- Takes the drive from a small worm gear motor to a larger gear, 3:1 slower.
- Datum: the motor's mounting face, z = 0, and its shaft axis.
- Motor shaft: 6 mm, 14 mm long, with a flat 2.5 mm from the axis on its last 11 mm.
- Mating gear: nylon, 60 teeth, module 1.25, pressure angle 20 degrees, from z = 5.6 to 13.6, axis 50 mm away; its teeth are thinned by 0.125 mm.
- A slowly turning wheel passes across the shaft's end at z = 26.5. It may be touched, but not rubbed all the time.
- Up to 30 rpm, 0.5 N m in a jam, both directions.
- Nobody can reach it once the machine is closed, so it must not work loose along the shaft.
- Dry, dusty, 2,000 a year.

Ratio and centre distance leave no choice of teeth: 60 / 3 = 20, and 1.25 x 80 / 2 = 50 mm. The face is 8 mm wide like the gear's. The teeth are thinned by 0.125 mm too, which makes 0.25 mm of backlash, enough for moulded gears.

Acetal runs dry against nylon. A jam puts 0.5 / 0.0125 = 40 N on a tooth, about 12 MPa at its root.

The D-shaped bore is 0.08 mm tight and needs no screw. A press fit in plastic can relax, so a hollow hub runs on to z = 25.5. If the pinion creeps, it meets the passing wheel after 1 mm, with 7 mm of tooth still in mesh.

The weak spot is the flat. If all grip were lost, its edge would see 3 x 500 / (8 x 1.66²) = 68 MPa in a jam, about the yield of acetal, so I would run a jam test on aged parts.

The part in CadQuery (millimetres):

```python
"""Pinion. Its long hub ends just short of the passing wheel, so that it can't creep off the motor's shaft.
Here z = 0 is its end towards the motor, 5.6 from the motor's mounting face."""

import math
import cadquery as cq

TIGHT = 0.08  # press fits in plastics; those that carry load also have a flat, knurl, flange or shoulder
RACE_H = 47
FEED_WHEEL_T = 3
MODULE = 1.25
PINION_TEETH = 20
GEAR_W = 8
BACKLASH = 0.25
BUSH_FLANGE_T = 1
FEED_SPAN = RACE_H / 2 - BUSH_FLANGE_T - 0.1  # from the pinion's end towards the motor to the middle of the passing wheel
WORM_SHAFT = 6
WORM_FLAT = 2.5


def boss(d, z0, z1, draft=0.5):
    """A round of diameter d at z0 that narrows by the draft towards z1."""
    high = abs(z1 - z0)
    top = d / 2 - high * math.tan(math.radians(draft))
    return cq.Workplane(obj=cq.Solid.makeCone(d / 2, top, high, cq.Vector(0, 0, z0), cq.Vector(0, 0, z1 - z0)))


def d_bore(d, flat, depth):
    y = math.sqrt((d / 2) ** 2 - flat**2)
    return cq.Workplane("XY").moveTo(flat, -y).lineTo(flat, y).threePointArc((-d / 2, 0), (flat, -y)).close().extrude(depth)


def polar(radius, angle):
    return radius * math.cos(math.radians(angle)), radius * math.sin(math.radians(angle))


def gear_outline(teeth, turn=0):
    """Involute teeth of 20 degrees."""
    pitch = MODULE * teeth / 2
    base, root, tip = pitch * math.cos(math.radians(20)), pitch - 1.25 * MODULE, pitch + MODULE
    involute = lambda r: math.tan(math.acos(base / r)) - math.acos(base / r)
    half = lambda r: math.degrees((math.pi * MODULE - BACKLASH) / 4 / pitch + involute(pitch) - involute(max(r, base)))
    gear = cq.Workplane("XY").moveTo(*polar(root, turn - half(root)))
    for k in range(teeth):
        a, b = turn + 360 * k / teeth, turn + 360 * (k + 1) / teeth
        gear = (
            gear.threePointArc(polar(pitch, a - half(pitch)), polar(tip, a - half(tip)))
            .lineTo(*polar(tip, a + half(tip)))
            .threePointArc(polar(pitch, a + half(pitch)), polar(root, a + half(root)))
            .lineTo(*polar(root, b - half(root)))
        )
    return gear.close()


def spur_gear(teeth, bore, hub, turn=0):
    return (
        gear_outline(teeth, turn)
        .extrude(GEAR_W)
        .cut(boss(MODULE * (teeth - 2.5) - 5, 0, GEAR_W - 3, 1))
        .union(boss(hub, GEAR_W - 3, 0, 1))
        .cut(bore)
    )


hub, reach = WORM_SHAFT + 5, FEED_SPAN - FEED_WHEEL_T / 2 - 1
pinion = (
    spur_gear(PINION_TEETH, d_bore(WORM_SHAFT - TIGHT, WORM_FLAT, GEAR_W), hub, 180 / PINION_TEETH)
    .union(boss(hub, GEAR_W, reach, 1))
    .cut(boss(WORM_SHAFT + 0.8, reach, GEAR_W, 1))
)

result = pinion
```
